At the foot of a stacker's mast, a hydraulic cylinder tilts the mast through a 24.8 mm pin, held by a pair of these pieces with 31 mm between them for the cylinder's eye. Measured from the pin's axis, a steel cross tie of the mast lies below with its top face 45 mm down, another lies above with its underside 139.6 mm up, and both reach 42 mm to the front and 28 mm to the rear, where the cylinder is. It pushes forward with up to 34 kN and pulls back with up to 25 kN, shared by the pair, at every tilt of the mast; 600 pieces a year.

Each piece takes half the push, 17 kN. I let it span from tie to tie, held at both ends. Standing on the lower tie alone it would be a cantilever and would bend that tie as well.

As a beam 184.6 mm long with the pin 45 mm from one end, it sees about 580 N m. A plate 68 mm deep and 19.05 mm thick takes that at about 50 MPa beside the pin's hole. The pin presses on the bore with 17,000 / (24.8 x 19.05) = 36 MPa. Behind the hole 15.5 mm of metal remains for the pull, sheared at about 21 MPa.

The rear edge is flush with the ties and the front edge stands 2 mm back. So the piece is a plain S355 rectangle with one hole. It is bored to 25 mm while loose, and both are welded in on a common bar, so the holes line up; the 0.2 mm of play takes what the welds draw.

The model, in OpenSCAD:

```openscad
// Tilt lug.

$fn = 96;

T16 = 15.88;
T19 = 19.05;
T25 = 25.4;
LEG_H = 150;
LEG_LOW = 50;
LEG_TOP = LEG_LOW + LEG_H;
CARRIER_LOW = 55;
BASE_TOP = CARRIER_LOW + T16;
CYLINDER_Z = (BASE_TOP + LEG_TOP) / 2;
TILT_EYES = [222, 567];
TILT_CYLINDER_PIN = 25;
BOTTOM_TIE_Z = 65;
FOOT_TIE_Z = 275;
TIE_X = [180, 250];
eps = 0.01;

module oblong(x0, x1, y0, y1) {
    translate([x0, y0]) square([x1 - x0, y1 - y0]);
}

// Holes through a plate that lies on z = 0.
module holes(d, t, points) {
    for (p = points)
        translate([p[0], p[1], -eps]) cylinder(d = d, h = t + 2 * eps);
}

module plate(t) {
    linear_extrude(t) children();
}

front = TIE_X[0] - TILT_EYES[0];
rear = TIE_X[1] - TILT_EYES[0];

difference() {
    plate(T19)
        oblong(front + 2, rear, BOTTOM_TIE_Z + T25 - CYLINDER_Z, FOOT_TIE_Z - CYLINDER_Z);
    holes(TILT_CYLINDER_PIN, T19, [[0, 0]]);
}
```
